Under a vacuum pump's base hangs a sump for 150 ml of mineral oil, whose level technicians must see from outside while the inside is under vacuum and the outside at atmospheric pressure. Depths count from the base's flat underside: oil drips from holes within a 67.5 mm circle, a spinning pickup has its mouth at 45 mm and a 30 mm wide collar that starts at 10 mm and should stay dry, and a 5 mm suction tube, 30.4 mm off the axis, ends at 55 mm and should leave little oil behind. A bolted metal guard carries the part on a ledge 5 mm down; it is 84.6 mm wide above the ledge, 74.6 mm below it and 61.6 mm deep, with windows from 11 to 53 mm. Sealing is by an FKM ring of 76 mm bore and 3 mm cord, and the yearly need is 400.

The level has to show through the wall, so I turn the cup from clear polysulfone, which stands warm mineral oil.

Its 68 mm bore catches every drip. There 150 ml stands about 42 mm deep, which covers the pickup's mouth by some 30 mm, leaves the collar dry and puts the level within the windows. The floor lies 1.5 mm under the suction tube, and its 3 mm corner radius still clears the tube.

Air presses on the floor with 0.1 MPa. Taken as a freely supported disc, 34 mm in radius and 4.5 mm thick, it sees 1.26 × 0.1 × (34 / 4.5)² = 7 MPa, about a tenth of what polysulfone bears. The side wall is 3 mm.

The rim is 84 mm wide and rests on the guard's ledge. A lip 76 mm across stands 2.3 mm above it and meets the base, so the 3 mm ring is always squeezed by 23%, however hard the screws are tightened.

The model, in build123d:

```python
"""Oil cup."""

from build123d import *

SEAL_W = 4
SEAL_H = 2.3
CUP_D = 74
CUP_H = 61
CUP_BORE = 68
CUP_LIP = 76
CUP_RIM = 5
CUP_FLOOR = 4.5


def section(*corners):
    """Half section through corners (diameter, z); a third number is a chamfer or, if negative, a radius."""
    with BuildSketch(Plane.XZ) as sketch:
        Polygon(*[(d / 2, z) for d, z, *_ in corners], align=None)
        for d, z, size in (corner for corner in corners if len(corner) == 3):
            (chamfer if size > 0 else fillet)(sketch.vertices().sort_by_distance((d / 2, z, 0))[0], abs(size))
    return sketch.sketch


rim, floor = CUP_LIP + 2 * SEAL_W, CUP_FLOOR - CUP_H
with BuildPart() as cup:
    revolve(section((0, -CUP_H), (CUP_D, -CUP_H, -2), (CUP_D, -CUP_RIM), (rim, -CUP_RIM, 0.3), (rim, -SEAL_H), (CUP_LIP, -SEAL_H),
                    (CUP_LIP, 0), (CUP_BORE, 0), (CUP_BORE, floor, -3), (0, floor)))

result = cup.part
```
